- Seals the joint between an air valve's aluminium body and the plastic part clamped on each end.
- Joint face: 10.3 mm wide, 29.5 high. Datum: middle of the width, bottom edge.
- Openings in the body: cylinder mouth, 8.2 diameter, at (0, 10); pilot duct, 2.2 diameter, at (-2.5, 17.5); clamping screws' holes, 2.2 diameter, at (3.1, 4.3) and (-3.1, 25.3).
- At the rear joint, duct and cylinder carry different pressures, up to 8 bar, and must be kept apart.
- At the front joint a lane in the plastic, 1.1 wide and 1.8 deep, joins them beneath the seal.
- The plastic can have a groove up to 0.8 deep in any outline. The faces around it must touch.
- The same seal should serve both ends.
- 240,000 a year.

Two rooms have to be sealed on a face only 10.3 mm wide, so one piece does both: a ring round the cylinder with a loop on top of it round the duct. The ring's upper arc is the wall between them. At the front, where they are joined, air passes under that arc through the lane.

The section is 0.6 mm wide and 1.0 mm high. In a groove 0.8 mm deep it is squeezed by 20%; with the groove 0.9 mm wide it fills 83% of the room, so the faces can close.

The ring's middle line is 8.5 mm across. Its outside, 9.1 mm, leaves 0.6 mm to each side of the face. Its inside overhangs the cylinder's mouth slightly, so 0.45 mm of its width bears on the metal.

TPU is injection moulded, as a thin loop in it holds its shape while it is laid in the groove.

The part in build123d (millimetres):

```python
"""Joint seal, laid flat: the joint face's height runs along Y from the brief's datum, the seal's thickness along Z."""

from build123d import *

SEAL_T = 1
AXIS_Z = 10
JOINT_RING = 8.5
JOINT_LOOP = 3.5
JOINT_SEAL_W = 0.6
DUCT_12, DUCT_14 = DUCTS = (-2.5, 17.5), (2.3, 9.5)  # x, y; 12 is the pilot duct, 14 isn't used here
CAP_LANE = (DUCT_12, (DUCT_12[0], AXIS_Z + 1.5))
CUT = Mode.SUBTRACT


def runs(ends, width, mode=Mode.ADD):
    """Round-ended strips in a sketch, each between two points."""
    for start, end in ends:
        SlotCenterPoint((Vector(start) + Vector(end)) / 2, end, width, mode=mode)


def joint_outline(width):
    """A ring round the cylinder, and on it a loop round duct 12 and the cap's lane."""
    with BuildSketch() as outline:
        runs([CAP_LANE], JOINT_LOOP + width)
        runs([CAP_LANE], JOINT_LOOP - width, CUT)
        with Locations((0, AXIS_Z)):
            Circle((JOINT_RING + width) / 2)
            Circle((JOINT_RING - width) / 2, mode=CUT)
    return outline.sketch


with BuildPart() as seal:
    extrude(joint_outline(JOINT_SEAL_W), SEAL_T)

result = seal.part
```
